Design the tread for the drive wheels of a 110 kg patrol robot. It goes on a cast aluminium wheel with a plain rim, 206 in diameter and 60 wide. The axle sits 125 above the paving.

Each wheel carries about 370 N, drives with up to 54 N m and brakes on wet paving. The robot often turns on the spot, which scrubs the tread. The wheel runs in a well 72 wide, with 5 to spare on the tighter side of the rim, and under an arch of radius 133. The arch is centred 20 above the axle's place at rest; at the top of its travel the axle is 20 up, but 4.6 ahead of that centre.

It works outdoors from -10 to 50 °C, and must not come loose from the rim or go flat. We need 300 a year.

A solid tyre can't go flat. The axle height fixes the outside at 250, so 22 of rubber lies over the 206 rim. At the top of its travel the tyre is 8 clear of the arch's crown, and 4 clear of its front foot. The width follows the rim at 60, which keeps the 5 of side clearance.

Natural rubber resists tearing and wear, and stays supple at -10 °C. Its grip on wet paving is to be tested. It ages in sun and ozone, so the tread has to be inspected for cracks.

The rim is blasted and coated with a rubber-to-metal bonding agent, and the tread is pressed and cured straight onto it. The bond then takes the drive: 54 N m at 103 radius is 524 N over 38,800 mm², or 0.014 MPa. No ribs or rim flanges are needed.

Both outer edges are rounded by 10. That leaves a flat tread 40 wide, so less rubber slides sideways when the robot turns on the spot. The tread is plain, and the mould simply parts at its middle.

The model, in FreeCAD:

```python
"""Tyre."""

import FreeCAD as App
import Part
from FreeCAD import Vector

WHEEL_D = 250
WHEEL_W = 60
RIM_D = 206
TYRE_R = 10

tyre = Part.makeCylinder(WHEEL_D / 2, WHEEL_W)
rims = [e for e in tyre.Edges if isinstance(e.Curve, Part.Circle)]
tyre = tyre.makeFillet(TYRE_R, rims)

bore = Part.makeCylinder(RIM_D / 2, WHEEL_W + 2, Vector(0, 0, -1))
result = tyre.cut(bore)
Part.show(result)
```
